This part moves the air in a laboratory incubator. It draws air from the chamber through a slotted baffle and pushes it towards the back wall, where it turns down a duct to the cooling coil.

Along the shaft, from the back wall:
- A 15 mm hub ends in a shoulder at 42 mm. From it a 10 mm spigot goes through the part and is peened over it.
- A shroud plate with a 156 mm round opening stands at 37 to 38 mm. It is put on last, from the chamber side, over the finished fan.
- The baffle's inner face is at 64 mm.

The 25 W motor turns clockwise, seen from the chamber. The part hangs on the free end of a 5 mm shaft, so keep it light. Air is damp, 2 to 50 °C. We build 1,000 cabinets a year with one fan each.

An axial fan cut from one flat sheet suits 1,000 a year, because it needs no mould. I use 1.21 mm 5052-H32, which bends well and resists damp. The part weighs about 34 g, little for an overhung 5 mm shaft. It is laser cut, bent and tumbled.

Six blades run from 40 to 72 mm radius. Each has a flat leading strip and a 26 mm trailing part bent 35 degrees towards the wall. Turning clockwise, they push the air that way.

The shroud stops 9 mm short of the trailing corners, which measure 153 mm across and would pass its opening with 1.3 mm to spare. Where it stands, the blades measure 146.5 mm across, so they run 4.7 mm clear of it all round. The blades reach 16 mm back, which leaves 27 mm before the wall for the air to turn.

A 60 mm disc carries the blades on necks 9 mm wide. The 10 mm of free neck keeps each bend away from the disc. The 10.1 mm centre hole fits the hub's spigot.

The part in CadQuery (millimetres):

```python
"""Impeller. The flat edge of each blade leads: it turns clockwise, seen from the chamber.

z = 0 is the face towards the chamber, 43.2 mm from the back wall; +z points to that wall.
"""

import cadquery as cq
from math import cos, radians, sin

T_STIFF = 1.21
IMPELLER_R, BLADES, BLADE_W, BLADE_ANGLE = 72, 6, 26, 35
HUB_SPIGOT = 10


def fold(plane, corners, t, span):
    """Sheet folded round its outside corners, lying to their left, over a span along the plane's normal."""
    outer = [cq.Vector(x, y, 0) for x, y in corners]
    normals = [cq.Vector(a.y - b.y, b.x - a.x, 0).normalized() for a, b in zip(outer, outer[1:])]
    inner = [
        p + (m + n) * (t / (1 + m.dot(n)))
        for p, m, n in zip(outer, normals[:1] + normals, normals + normals[-1:])
    ]
    length = span[1] - span[0]
    section = cq.Workplane(plane).workplane(offset=span[0])
    outline = [(p.x, p.y) for p in outer + inner[::-1]]
    sheet = section.polyline(outline).close().extrude(length)
    for outside, inside in zip(outer[1:-1], inner[1:-1]):
        for corner, radius in ((inside, t), (outside, 2 * t)):
            middle = section.plane.toWorldCoords((corner.x, corner.y, length / 2))
            sheet = sheet.edges(cq.NearestToPointSelector(middle.toTuple())).fillet(radius)
    return sheet


tip = (-5 - BLADE_W * cos(radians(BLADE_ANGLE)), BLADE_W * sin(radians(BLADE_ANGLE)))
blade = fold("YZ", [tip, (-5, 0), (6, 0)], T_STIFF, (40, IMPELLER_R))
arm = (
    cq.Workplane("XY")
    .polyline([(0, -3), (IMPELLER_R, -3), (IMPELLER_R, 6), (0, 6)])
    .close()
    .extrude(T_STIFF)
    .union(blade)
)

impeller = cq.Workplane("XY").circle(30).extrude(T_STIFF)
for i in range(BLADES):
    impeller = impeller.union(arm.rotate((0, 0, 0), (0, 0, 1), i * 360 / BLADES))
impeller = impeller.cut(cq.Workplane("XY").circle(HUB_SPIGOT / 2 + 0.05).extrude(T_STIFF))

result = impeller
```
